A 25 kg spraying drone stands on two skids, one each side. This part is one side's skid and legs.

Datum: the ground below the hull's centre; x runs fore and aft, y to the side.

- Two split holders under the hull grip an 18 mm round bar along x, at y = 134 and 364.5 mm up. They span x = 26 to 66 and −66 to −26. Upright M5 bolts pass through holders and bar at x ±34 and ±58.
- Foam sleeves, 26 mm outside and 17 mm inside, cushion the ground contact near both ends of the skid.
- Stance: skids at least 400 mm apart, each at least 500 mm long.
- A tank 334 mm wide is raised into place between the two sides, from below.
- Landing: 366 N upward per side, or 122 N sideways on one.
- Mud, pesticide, rinsing.
- 1,600 a year.

One bent tube makes skid, legs and top bar without a weld. Its two ends stop 24 mm apart in the middle of the top bar; the hull joins them through the holders.

The holders ask for 18 mm outside. The weakest section is at the outer bolt hole. Half of 366 N acting 168 mm further out makes 31 N m, or about 180 MPa with a 1.5 mm wall, even if the skid didn't tie the legs together. 6061-T6 yields at about 276 MPa. A 1 mm wall would see about 244 MPa, too close for rough ground.

The loop leans outward by 13.5°, which puts the skids 437 mm apart and clears the tank. The legs also spread fore and aft by 28.5°, for a length of 580 mm. All four bends have a 55 mm radius, three times the diameter, so one bending tool does them all. The outside of each bend stretches by 9 / 55, or 16%, and T6 breaks at about 12%, so the tube is bent in the softer T4 temper and then aged to T6. The bolt holes are drilled at the angle of lean, so they stand upright once the loop is fitted. The tube is anodised.

Rinsing water and pesticide that get in at the open ends of the top bar run down the legs. Without a drain they would stay there: the straight part of the skid alone holds 80 ml. So a 4 mm hole in the middle of the skid, through the wall that faces the ground once the loop is fitted, lets them out. The landing load comes in at the sleeves, near the legs, so the skid bends little at this hole.

CAD program (build123d, mm):

```python
"""Landing loop, drawn flat: x runs along the skid and y up the legs, from the middle of the skid's centre line. It is tilted upright, with its lean, when fitted."""

import math
from build123d import *

CLEAR = {3: 3.4, 4: 4.5, 5: 5.5}  # clearance holes, ISO 273
ARM_Z = 438
BODY_ROWS = [(164, -57), (168.5, -40), (171.7, -20), (172.8, -8), (173, 0), (172.4, 8), (170.5, 17), (165, 30), (156, 43), (145, 54), (134, 63)]
BELLY_Z = BODY_ROWS[0][1]
LOWER_PLATE_T = 4
LEG_D, LEG_WALL, LEG_BEND_R, LEG_RAKE, LEG_LEAN, SKID_HALF, BAR_GAP = 18, 1.5, 55, 28.5, 13.5, 226, 24
BOOT_D = 26
DRAIN_D = 4
HOLDER_X = 46
HOLDER_H = 12.5
HOLDER_BOLT_X = 12
PLATE_Z = ARM_Z + BELLY_Z - LOWER_PLATE_T
BAR_Z = PLATE_Z - HOLDER_H
LOOP_H = (BAR_Z - BOOT_D / 2) / math.cos(math.radians(LEG_LEAN))
BAR_HALF = SKID_HALF - (LOOP_H - 2 * LEG_BEND_R) * math.tan(math.radians(LEG_RAKE))


def polar(radius, angle):
    return radius * math.cos(math.radians(angle)), radius * math.sin(math.radians(angle))


HOLDER_BOLTS = [(HOLDER_BOLT_X, 0), (-HOLDER_BOLT_X, 0)]


def leg_path(half):
    """Centre line of one half of a landing loop, in its own plane: the skid lies along x."""
    lower, upper = Vector(SKID_HALF, LEG_BEND_R), Vector(BAR_HALF, LOOP_H - LEG_BEND_R)
    outward = Vector(*polar(LEG_BEND_R, LEG_RAKE))
    with BuildLine() as path:
        Line((half, 0), (SKID_HALF, 0))
        RadiusArc((SKID_HALF, 0), lower + outward, -LEG_BEND_R)
        if not half:
            Line(lower + outward, upper + outward)
            RadiusArc(upper + outward, (BAR_HALF, LOOP_H), -LEG_BEND_R)
            Line((BAR_HALF, LOOP_H), (BAR_GAP / 2, LOOP_H))
    return path.wire()


path = leg_path(0)
with BuildPart() as loop:
    with BuildSketch(Plane.YZ):
        Circle(LEG_D / 2)
        Circle(LEG_D / 2 - LEG_WALL, mode=Mode.SUBTRACT)
    sweep(path=path)
    with Locations(*[Pos(HOLDER_X + dx, LOOP_H) * Rot(90 + LEG_LEAN, 0, 0) for dx, _ in HOLDER_BOLTS]):  # upright once the loop leans
        Cylinder(CLEAR[5] / 2, 2 * LEG_D, mode=Mode.SUBTRACT)
    mirror(about=Plane.YZ)
    with Locations(Rot(90 + LEG_LEAN, 0, 0)):  # drain, through the wall that faces the ground once the loop leans
        Cylinder(DRAIN_D / 2, LEG_D, align=(Align.CENTER, Align.CENTER, Align.MIN), mode=Mode.SUBTRACT)

result = loop.part
```
